Joins a drone's arm tube to its folding hinge. Datum: the pivot axis; x outward, z up, arm raised 3°.

- Pivot: a 4.95 mm sleeve between cheeks 32 mm apart. A 2.2 mm ring lies at each cheek; one side adds springs and shim, 2.3 mm together, pressing with 390 N.
- Tube: 25 mm, axis 17 mm from the pivot, inner end 8 mm out, with a 4.1 mm upright cross hole 12 mm from that end, for a 4 mm sleeve round an M2.5 bolt.
- Stop: a face from z = 25.5 to 30.5, leaning 4°, at x = −7.1 at its top.
- Deck at z = 32.1. A thumb screw at x = −24, with a 5 mm pilot, clamps the root there with 500 N. A 7 × 1.5 mm rubber washer must grip its thread.
- Lift: 40 N, 264 mm out. It must not load the screw.
- Three motor leads, or six from a pair of motors, pass through.
- Folds down to 100° below level, onto the lower deck's edge at x = −6, z = −5.1. 6,000 a year.

Socket, hinge, stop and lock meet in one piece, which at 6,000 a year suits a PA6-GF30 moulding.

Lift presses the flat inner end on the stop with 40 × 264 / 28 = 377 N, about 3 MPa. That end has 1° of draft, which with the 3° tilt matches the 4° face.

A 4.5 mm tongue lies on the deck. Its slot is 5.1 mm wide to locate the screw, but 5.7 mm long so that lift cannot push on it. A recess 1.6 mm deep keeps the washer off the deck.

The tube sits 38 mm deep in a slit collar with two clamp screws. The 4 mm sleeve pins it through two bosses, and the cross bolt is tightened on the sleeve. Behind it a 22 mm way lets the leads out.

The pivot bore is moulded at 4.8 mm and reamed to 5, since a moulded bore would not hold the fit. Grooves and pockets keep the thick body to even walls.

CAD program (FreeCAD, mm):

```python
"""Arm root. y is the pivot axis, x runs along the tube and z toward the tongue; on the raised arm they stand tipped 3° from the brief's level x and upright z."""

import math
import FreeCAD as App
import Part
from FreeCAD import Vector

SCREW_CLEAR = 2.9
NUT_POCKET = 5.1
NUT_TRAP = 2
SCREW_SEAT = 6
DRAFT = 1
SLOPE = math.tan(math.radians(DRAFT))
EAR_D, EAR_H, EAR_OUT, EAR_TRAP = 6.2, 3.4, 17, 1.7
SLIT = 1.2
LEAD_IN = 0.3
CROSS_HOLE = 4.1
CROSS_SEAT, CROSS_BOSS_D, CROSS_BOSS_H = 15, 8.4, 16.4
TUBE_D = 25
COLLAR_D = 28
PLATE_T, GAP = 1.6, 34
TOP_Z = 341.6
DECK_Z = TOP_Z - PLATE_T - GAP
PIVOT_UP = 3.5
PIVOT_Z = DECK_Z + PIVOT_UP
CHEEK_SPAN = 32
PIVOT_D = 5
SPACER_D = 10
SPACER_T = 2.2
SHIM_T, STACK_H = 0.5, 1.8  # two nested pairs, pressed to this height, give 390 N and hold a fold with 0.6 N m
LOCK_X = -24
PILOT_D = 5
DIHEDRAL = 3  # the raised arm's tilt
TUBE_Z, TUBE_X = 17, 8
ROOT_HALF, ROOT_BOSS_R, ROOT_MOUTH = 14.4, 5, 46
ROOT_CORED = PIVOT_D - 0.2  # the pivot bore is moulded small and reamed
ROOT_HEEL, ROOT_KNEE, ROOT_NECK = 6.5, 3, 32
ROOT_BEAD_X, ROOT_BEAD_D = 42, 29
ROOT_CONE = 25
ROOT_FACE = CHEEK_SPAN / 2 - SPACER_T
SPRING_FACE = ROOT_FACE - STACK_H - SHIM_T
ROOT_EAR_X, ROOT_SLIT_X, ROOT_BOLT_X = 38, 27, 20
WIRE_WAY_D = 22
TONGUE = [(-34.3, 4.2), (-27, 12.4), (-13, ROOT_HALF)]
TONGUE_T, TONGUE_FLOOR, TONGUE_FILLET = 4.5, 2.4, 0.7
TONGUE_SLOT = (PILOT_D + 0.7, PILOT_D + 0.1)  # close on the pilot across the arm, free along it, so that no lift reaches the thumb screw
TONGUE_HOLE_X = LOCK_X * math.cos(math.radians(DIHEDRAL)) + (TOP_Z - PIVOT_Z + TONGUE_T / 2) * math.sin(math.radians(DIHEDRAL))
KEEPER_D = 7
KEEPER_T = 1.5
KEEPER_SEAT_D, KEEPER_SEAT_H = KEEPER_D + 0.1, KEEPER_T + 0.1  # the tongue, not the rubber, lies on the top plate
KEEPER_TILT = App.Rotation(Vector(0, 1, 0), DIHEDRAL)
KEEPER_SEAT = KEEPER_TILT.multVec(Vector(LOCK_X, 0, TOP_Z - PIVOT_Z + KEEPER_SEAT_H))  # its floor, on the thumb screw's axis when the arm is up
TONGUE_POCKETS = [[(-32.3, -2.2), (-27, -2.2), (-27, 2.2), (-32.3, 2.2)], [(-17.5, -1.6), (-6.5, -1.6), (-6.5, 1.6), (-17.5, 1.6)]]
TONGUE_SIDE_POCKETS = [[(-31.8, 3.8), (-21.5, 4.6), (-16.5, 7.8), (-22, 11), (-26, 10.5)], [(-19, 3.2), (-8, 3.2), (-14, 6.9)], [(-19.5, 11.6), (-14, 8.7), (-7.8, 12.4)], [(-12.2, 7.8), (-6.5, 4.2), (-6.5, 11.4)]]
GROOVES, GROOVE_W, GROOVE_PITCH, GROOVE_X = 5, 3.4, 5.1, -3  # in the back, and likewise in the heel
PIVOT_POCKETS, PIVOT_POCKET_X, PIVOT_POCKET_W = (4, 5.2), (-3, 3.7), 3  # between two cross walls, which take the springs' thrust and the fold stop
FAR = 200


def level(z):
    return App.Placement(Vector(0, 0, z), App.Rotation())


def outline(corners, plane=level(0), radius=0, grow=0):
    """A polygon of (x, y) or (x, y, radius) corners; a convex one can grow by an even border."""
    bends = []
    for before, (x, y, *own), after in zip(corners[-1:] + corners[:-1], corners, corners[1:] + corners[:1]):
        corner = Vector(x, y, 0)
        back = (Vector(before[0], before[1], 0) - corner).normalize()
        ahead = (Vector(after[0], after[1], 0) - corner).normalize()
        half = back.getAngle(ahead) / 2
        inward = (back + ahead).normalize()
        corner = corner - inward * (grow / math.sin(half))
        r = own[0] if own else radius
        if r:
            r += grow
        reach = r / math.tan(half)
        points = (corner + back * reach, corner + inward * (r / math.sin(half) - r), corner + ahead * reach)
        bends.append((r, [plane.multVec(p) for p in points]))
    edges = []
    for (r, (start, middle, end)), (_, following) in zip(bends, bends[1:] + bends[:1]):
        if r:
            edges.append(Part.Arc(start, middle, end).toShape())
        edges.append(Part.LineSegment(end, following[0]).toShape())
    return Part.Face(Part.Wire(edges))


def slot(x1, y1, x2, y2, radius, z):
    """The wire of a slot between two centres."""
    a, b = Vector(x1, y1, z), Vector(x2, y2, z)
    along = (b - a).normalize() * radius
    aside = Vector(-along.y, along.x, 0)
    return Part.Wire([
        Part.LineSegment(a - aside, b - aside).toShape(),
        Part.Arc(b - aside, b + along, b + aside).toShape(),
        Part.LineSegment(b + aside, a + aside).toShape(),
        Part.Arc(a + aside, a - along, a - aside).toShape(),
    ])


def drafted(corners, z, height, taper=DRAFT, radius=0):
    """A convex polygon raised from z, or sunk if height is negative, with draft."""
    grow = -abs(height) * math.tan(math.radians(taper))
    near = outline(corners, level(z), radius)
    far = outline(corners, level(z + height), radius, grow)
    return Part.makeLoft([near.OuterWire, far.OuterWire], True, True)


def drafted_slot(x1, y1, x2, y2, radius, z, height, taper=DRAFT):
    grow = -abs(height) * math.tan(math.radians(taper))
    return Part.makeLoft([slot(x1, y1, x2, y2, radius, z), slot(x1, y1, x2, y2, radius + grow, z + height)], True, True)


def across(corners, reach):
    """A profile of (x, z) corners, extruded along y to both sides."""
    plane = App.Placement(Vector(0, reach, 0), App.Rotation(Vector(1, 0, 0), 90))
    return outline(corners, plane).extrude(Vector(0, -2 * reach, 0))


def rectangle(x1, x2, y1, y2):
    return [(x1, y1), (x2, y1), (x2, y2), (x1, y2)]


def row(count, pitch):
    return [(i - (count - 1) / 2) * pitch for i in range(count)]


def flip_y(corners):
    return [(x, -y, *rest) for x, y, *rest in corners]


def whole_y(half):
    return half + flip_y([c for c in half if c[1]])[::-1]


def spun(profile, z=0.0):
    """A body of revolution about a line along x at height z, from (x, radius) corners."""
    face = outline([(profile[0][0], 0), *profile, (profile[-1][0], 0)], level(z))
    return face.revolve(Vector(0, 0, z), Vector(1, 0, 0), 360)


def ear(x, z):
    """Clamp ears that reach from the axis out to their screws, with a shoulder behind each nut."""
    shoulder = rectangle(x - EAR_D / 2, x + EAR_D / 2, EAR_TRAP - EAR_OUT, EAR_OUT - EAR_TRAP)
    parts = []
    for up in (1, -1):
        parts.append(drafted_slot(x, -EAR_OUT, x, EAR_OUT, EAR_D / 2, z, up * EAR_H))
        parts.append(drafted(shoulder, z, up * (EAR_H + NUT_TRAP)))
    return parts[0].multiFuse(parts[1:]).removeSplitter()


def screw_way(x, y, z, seat=EAR_H, hole=SCREW_CLEAR):
    """A clearance hole with a hexagon pocket on each side, for a screw's head or its nut."""
    way = Part.makeCylinder(hole / 2, 2 * seat, Vector(x, y, z - seat))
    corner = NUT_POCKET / 2 / math.cos(math.radians(30))
    hexagon = [(x + corner * math.cos(math.radians(a)), y + corner * math.sin(math.radians(a))) for a in range(0, 360, 60)]
    for side in (1, -1):
        pocket = outline(hexagon, level(z + side * seat)).extrude(Vector(0, 0, side * NUT_TRAP))
        access = Part.makeCone(SCREW_SEAT / 2, SCREW_SEAT / 2 + 20 * SLOPE, 20, Vector(x, y, z + side * (seat + NUT_TRAP)), Vector(0, 0, side))
        way = way.fuse(pocket).fuse(access)
    return way


def cross_boss(x, z):
    """The two bosses of a cross bolt."""
    up, down = [Part.makeCone(CROSS_BOSS_D / 2, CROSS_BOSS_D / 2 - CROSS_BOSS_H * SLOPE, CROSS_BOSS_H, Vector(x, 0, z), Vector(0, 0, side)) for side in (1, -1)]
    return up.fuse(down)


def tongue_under(x):
    """Height of the tongue's underside, which lies level on the top plate when the arm is up."""
    tilt = math.radians(DIHEDRAL)
    return (TOP_Z - PIVOT_Z) / math.cos(tilt) - x * math.tan(tilt)


def root_end(z):
    return -ROOT_BOSS_R - z * SLOPE


def root_core():
    """The tube's socket, the wire way and the clamp slit."""
    socket = spun([(-10, WIRE_WAY_D / 2 - 0.2), (TUBE_X, WIRE_WAY_D / 2), (TUBE_X, TUBE_D / 2), (ROOT_MOUTH - 0.5, TUBE_D / 2), (ROOT_MOUTH, TUBE_D / 2 + 0.5)], TUBE_Z)
    slit = across([(ROOT_SLIT_X, TUBE_Z - SLIT / 2 + 0.17), (ROOT_MOUTH, TUBE_Z - SLIT / 2), (ROOT_MOUTH, TUBE_Z + SLIT / 2), (ROOT_SLIT_X, TUBE_Z + SLIT / 2 - 0.17)], 25)
    return socket.fuse(slit)


def root_pivot_pins():
    """The pivot bore with its lead-ins, and its two spot faces; the deeper one takes the shim and the disc springs."""
    pins = Part.makeCylinder(ROOT_CORED / 2, 2 * ROOT_HALF, Vector(0, -ROOT_HALF, 0), Vector(0, 1, 0))
    for side, face in ((-1, ROOT_FACE), (1, SPRING_FACE)):
        out = Vector(0, side, 0)
        pins = pins.fuse(Part.makeCylinder(SPACER_D / 2 + 0.6, 40, out * face, out))
        pins = pins.fuse(Part.makeCone(ROOT_CORED / 2, ROOT_CORED / 2 + LEAD_IN, LEAD_IN, out * (face - LEAD_IN), out))
    return pins


def keeper_seat():
    """The keeper's recess, square to the tongue's underside, with draft to the pull all round."""
    depth = 2 * KEEPER_SEAT_H
    mouth = KEEPER_SEAT_D / 2 + depth * math.tan(math.radians(DIHEDRAL + DRAFT))
    return Part.makeCone(KEEPER_SEAT_D / 2, mouth, depth, KEEPER_SEAT, KEEPER_TILT.multVec(Vector(0, 0, -1)))


def root_moulding():
    top = lambda x: tongue_under(x) + TONGUE_T
    collar, tip, under = COLLAR_D / 2, TONGUE[0][0] - 2, tongue_under(-ROOT_BOSS_R)

    grooves = []
    for side, start in ((1, GROOVE_X), (-1, ROOT_HEEL + 0.5)):
        for y in row(GROOVES, GROOVE_PITCH):
            grooves.append(drafted_slot(start + GROOVE_W / 2, y, ROOT_MOUTH - GROOVE_W / 2, y, GROOVE_W / 2, TUBE_Z, side * 25, -DRAFT * 0.6))
    for y in row(*PIVOT_POCKETS):
        y += (SPRING_FACE - ROOT_FACE) / 2
        grooves.append(drafted(rectangle(*PIVOT_POCKET_X, y - PIVOT_POCKET_W / 2, y + PIVOT_POCKET_W / 2), TUBE_Z, -25, -DRAFT * 0.6, 0.8))
    grooves = grooves[0].multiFuse(grooves[1:])
    grooves = grooves.cut(spun([(-10, collar - 1.3), (TUBE_X - 3, collar - 1.3), (TUBE_X - 1.5, collar), (ROOT_MOUTH + 5, collar)], TUBE_Z))

    plan = whole_y(TONGUE + [(ROOT_NECK + 1, ROOT_HALF)])
    root = drafted(plan, TUBE_Z, 25).fuse(drafted(plan, TUBE_Z, -25))
    root = root.common(across([(tip, tongue_under(tip)), (root_end(under), tongue_under(root_end(under)), TONGUE_FILLET), (root_end(-ROOT_BOSS_R), -ROOT_BOSS_R, ROOT_BOSS_R), (ROOT_HEEL, -ROOT_BOSS_R), (ROOT_NECK - 3, TUBE_Z - collar), (ROOT_NECK + 2, TUBE_Z - collar + 1),
                               (ROOT_NECK + 2, TUBE_Z + collar - 0.5), (ROOT_KNEE, top(ROOT_KNEE), 20), (tip, top(tip))], FAR))
    root = root.common(spun([(tip, collar + (ROOT_NECK - tip) * math.tan(math.radians(ROOT_CONE))), (ROOT_NECK, collar)], TUBE_Z))
    root = root.cut(grooves)
    for corners in TONGUE_POCKETS + TONGUE_SIDE_POCKETS + [flip_y(p) for p in TONGUE_SIDE_POCKETS]:
        floor = tongue_under(max(c[0] for c in corners)) + TONGUE_FLOOR
        root = root.cut(outline(corners, level(floor), 0.5).extrude(Vector(0, 0, TONGUE_T)))
    root = root.fuse(spun([(TUBE_X + 8, collar), (ROOT_BEAD_X - 0.5, collar), (ROOT_BEAD_X, ROOT_BEAD_D / 2), (ROOT_BEAD_X + 1.5, ROOT_BEAD_D / 2), (ROOT_BEAD_X + 2, collar), (ROOT_MOUTH, collar)], TUBE_Z)).removeSplitter()
    root = root.fuse(ear(ROOT_EAR_X, TUBE_Z)).removeSplitter()
    root = root.fuse(cross_boss(ROOT_BOLT_X, TUBE_Z)).removeSplitter()
    for side in (1, -1):
        root = root.cut(screw_way(ROOT_EAR_X, side * EAR_OUT, TUBE_Z))
    root = root.cut(screw_way(ROOT_BOLT_X, 0, TUBE_Z, CROSS_SEAT, CROSS_HOLE))
    length, width = TONGUE_SLOT
    reach = (length - width) / 2
    hole = Part.Face(slot(TONGUE_HOLE_X - reach, 0, TONGUE_HOLE_X + reach, 0, width / 2, under))
    root = root.cut(hole.extrude(Vector(0, 0, 2 * TONGUE_T)))
    root = root.cut(keeper_seat())
    root = root.cut(root_core())
    return root.cut(root_pivot_pins())


bore = Part.makeCylinder(PIVOT_D / 2, CHEEK_SPAN, Vector(0, -CHEEK_SPAN / 2, 0), Vector(0, 1, 0))
result = root_moulding().cut(bore).removeSplitter()
Part.show(result)
```
